- Inside a drone's right front wing, it takes the two M4 screws that hold the foot of the rear wing.
- Datum: the axis of the wing's 20 mm spar, which is swept back 14° and ends inside the rib, 7.3 mm outboard of the screws. A 15.8 mm tube, glued into it, runs on outboard.
- Screws: 33.6 and 61.6 mm aft, put in from below. Their heads must stay inside the wing.
- The foot has a round pocket, 10.6 mm, over each screw. Its seat is 13.8 mm above the datum.
- Wing skins' inner faces at the screws: 10.2 and 6.0 mm above, 9.7 and 8.1 mm below. Both skins have 12 mm openings there.
- A 3 mm servo lead runs parallel to the spar, 19 mm behind it.
- A foam core fills the wing between the skins. The rib stands in a window of it, with a gap of 0.2 mm all round, which sets its station.
- Load: 45 N up or down, acting 275 mm aft of the screws and 25 mm outboard.
- One per aircraft, 20 a year.

The long lever matters more than the 45 N. 45 x 275 = 12.4 N m, and over a screw pitch of 28 mm that is 440 N. The sideways lean and the direct load bring the worse screw to about 570 N. Under an M4 head that presses on 23 mm², or 25 MPa, which PA12 takes.

The rib is a sintered block, 24 mm along the span, and reaches from 15 mm ahead of the spar to 10 mm behind the rear screw. It is bonded to the spar and both skins, so the load doesn't rest on skin alone.

Two 10 mm bosses rise through the upper skin to one level seat and enter the foot's pockets, which places the foot before the screws go in. From below, 7.8 mm recesses sink the heads inside the wing and leave 16 mm of plastic to clamp. A notch, open underneath, lets the servo lead be laid in.

CAD program (build123d, mm):

```python
"""Right foot rib: x aft from the aircraft's nose, y to the right from its middle, z up from the wing's chord plane.

The screws stand at y = 900. There the brief's datum, the spar's axis, lies at x = 696.4 and z = 5.2.
"""

import math
from functools import cache
from build123d import *

X = Vector(1, 0, 0)
Z = Vector(0, 0, 1)
CUT = Mode.SUBTRACT
KEEP = Mode.INTERSECT


def sin(angle):
    return math.sin(math.radians(angle))


def cos(angle):
    return math.cos(math.radians(angle))


def tan(angle):
    return math.tan(math.radians(angle))


SKIN = 0.75
BOND = 0.2
CLEAR = {2: 2.4, 2.2: 2.6, 3: 3.4, 4: 4.5, 5: 5.5}  # clearance holes
THICK, CAMBER = 0.13, 0.03  # NACA 3413
WING_LE, WING_TE, LE_SWEEP, TE_SWEEP = 286, 611, 19.5, 12.5
SPAR_X, SPAR_Z, SPAR_SWEEP = 472, 5.2, 14
SPARS = {"inner": (165, 20, 16, 765), "outer": (780, 15.8, 13.8, 575)}  # y of the inner end, outside, bore, length
FOOT_RIB = 24
RIB_BEYOND = 15
LEAD_BEHIND = 19
FOOT_Y, FOOT_SCREWS_X, FOOT_SEAT, BOSS_D = 900, (730, 758), 19, 10
CORE_R = 5.5


def box(x0, x1, y0, y1, z0, z1):
    return Solid.make_box(abs(x1 - x0), abs(y1 - y0), abs(z1 - z0), Plane((min(x0, x1), min(y0, y1), min(z0, z1))))


def rod(at, along, d, length):
    return Solid.make_cylinder(d / 2, length, Plane(at, z_dir=along))


def ordinates(u, thick=THICK, camber=CAMBER):
    """Camber line and half thickness of a NACA four-digit section at u of its chord."""
    half = 5 * thick * (0.2969 * math.sqrt(u) - 0.126 * u - 0.3516 * u**2 + 0.2843 * u**3 - 0.1036 * u**4)
    return camber * (1 - ((u - 0.4) / (0.4 if u < 0.4 else 0.6)) ** 2), half


def foil_curve(nose, chord, side, out, up=Z, thick=THICK, camber=CAMBER, upto=1.0, aft=X):
    """The upper (side 1) or lower (-1) curve of an aerofoil, offset outward."""

    def bare(t):
        line, half = ordinates(t * t, thick, camber)
        return Vector(t * t * chord, (line + side * math.copysign(1, t) * half) * chord)

    def spot(t):
        way = (bare(t + 1e-4) - bare(t - 1e-4)).normalized()
        p = bare(t) + Vector(-way.Y, way.X) * (side * out)
        return Vector(nose) + aft * p.X + up * p.Y

    steps = [math.sqrt(upto) * k / 12 for k in range(13)]
    ends = [(spot(t + 1e-3) - spot(t - 1e-3)) / 2e-3 for t in (steps[0], steps[-1])]
    return Edge.make_spline([spot(t) for t in steps], ends, parameters=steps, scale=False)


def foil(nose, chord, out=SKIN, **form):
    """A closed aerofoil. With out <= 0 it stops short of the trailing edge."""
    form.setdefault("upto", 1.0 if out > 0 else 0.9)
    upper, lower = (foil_curve(nose, chord, side, out, **form) for side in (1, -1))
    return Wire([upper, Edge.make_line(upper @ 1, lower @ 1), lower])


def front_wing(y):
    """Nose and chord of the front wing at y."""
    nose = WING_LE + y * tan(LE_SWEEP)
    return Vector(nose, y, 0), WING_TE + y * tan(TE_SWEEP) - nose


def panel(wing, y0, y1, out=-BOND, **form):
    """A length of wing: as given, the core that is glued between the skins."""
    return Solid.make_loft([foil(*wing(y), out, **form) for y in (y0, y1)], ruled=True)


SPAR_WAY = Vector(sin(SPAR_SWEEP), cos(SPAR_SWEEP), 0)


def on_spar(y):
    return Vector(SPAR_X + y * tan(SPAR_SWEEP), y, SPAR_Z)


def wing_lead(y):
    """The servo lead's way, behind the spar."""
    return on_spar(y) + Vector(LEAD_BEHIND, 0, 1)


def beside(line, by):
    return lambda y: line(y) + by


def rounded(corners):
    with BuildSketch() as plan:
        Polygon(*corners, align=None)
        fillet(plan.vertices(), CORE_R)
    return plan.sketch


def strip(y0, y1, front, back, grow=0.0):
    """The plan between two stations and two lines, which give x from y."""
    y0, y1 = y0 - grow, y1 + grow
    return rounded([(front(y0) - grow, y0), (back(y0) + grow, y0), (back(y1) + grow, y1), (front(y1) - grow, y1)])


def hard_rib(wing, y0, y1, front, back):
    """The blank of a rib that is let into a window of the core, which sets its station."""
    with BuildPart() as part:
        add(panel(wing, y0 - 1, y1 + 1))
        extrude(strip(y0, y1, front, back), amount=40, both=True, mode=KEEP)
    return part.part


def spar_bore(y0, y1):
    return rod(on_spar(y0 - 6), SPAR_WAY, SPARS["inner"][1] + BOND, (y1 - y0 + 12) / SPAR_WAY.Y)


def spar_line(y):
    return on_spar(y).X


FOOT_RIB_PLAN = (FOOT_Y - FOOT_RIB / 2, FOOT_Y + FOOT_RIB / 2, beside(spar_line, -RIB_BEYOND), lambda y: FOOT_SCREWS_X[1] + BOSS_D)
FOOT_HEAD_Z = 3


@cache
def make_foot_rib():
    """Takes the two screws of the rear wing's foot. The servo lead lies in a notch."""
    y0, y1, *_ = FOOT_RIB_PLAN
    with BuildPart() as part:
        add(hard_rib(front_wing, *FOOT_RIB_PLAN))
        add([rod((x, FOOT_Y, 4), Z, BOSS_D, FOOT_SEAT - 4) for x in FOOT_SCREWS_X])
        add([spar_bore(y0, y1), Pos(wing_lead(FOOT_Y)) * Rot(0, 0, -SPAR_SWEEP) * box(-2.5, 2.5, -FOOT_RIB, FOOT_RIB, -20, 2.5)], mode=CUT)
        add([rod((x, FOOT_Y, z), -Z, d, 30) for x in FOOT_SCREWS_X for z, d in ((FOOT_SEAT, CLEAR[4]), (FOOT_HEAD_Z, 7.8))], mode=CUT)
    return part.part


result = make_foot_rib()
```
